The shoulder hub of a palletizing arm has a round dish in its outer face, 66 mm deep, with twelve M16 screw heads and a grease nipple at the bottom. We need a cover that keeps cardboard dust and splashes out and comes off for greasing. The dish opens 215 mm wide; round it runs a flat machined rim out to 248.7 mm. In the rim are six M5 threads on a 232 mm circle, the first 30° from the hub's horizontal centreline. The cover carries no working load but gets knocked in transport, and the arm swings at up to 170°/s. 300 a year.

Nothing inside stands as high as the rim, so the cover can be a flat disc. A domed one would need a forming tool and gain nothing. I cut it by laser from mild steel, tumble off the burr and paint it.

At 248 mm across it ends just inside the rim's edge and laps the rim by about 16 mm all round, enough for a bead of liquid gasket. Six 5.5 mm holes on the 232 mm circle leave 5 mm of metal outside each hole. The screws stand 116 mm apart, and 3 mm sheet stays flat between them and stands up to knocks. It weighs 1.1 kg, which matters little so close to the shoulder's axis.

The part in FreeCAD (millimetres):

```python
"""Shoulder cover."""

import math
import FreeCAD as App
import Part
from FreeCAD import Vector

HUB_COVER_T = 3
SHOULDER_DISH = 216
HUB_COVER_RIM = 32
SCREWS = 6
SCREW_HOLE = 5.5


def polar(r, angle):
    return Vector(r * math.cos(math.radians(angle)), r * math.sin(math.radians(angle)), 0)


cover = Part.makeCylinder((SHOULDER_DISH + HUB_COVER_RIM) / 2, HUB_COVER_T)
pcd = SHOULDER_DISH + HUB_COVER_RIM / 2
start = 180 / SCREWS
holes = [Part.makeCylinder(SCREW_HOLE / 2, HUB_COVER_T + 2, polar(pcd / 2, start + k * 360 / SCREWS) - Vector(0, 0, 1))
         for k in range(SCREWS)]

result = cover.cut(holes)
Part.show(result)
```
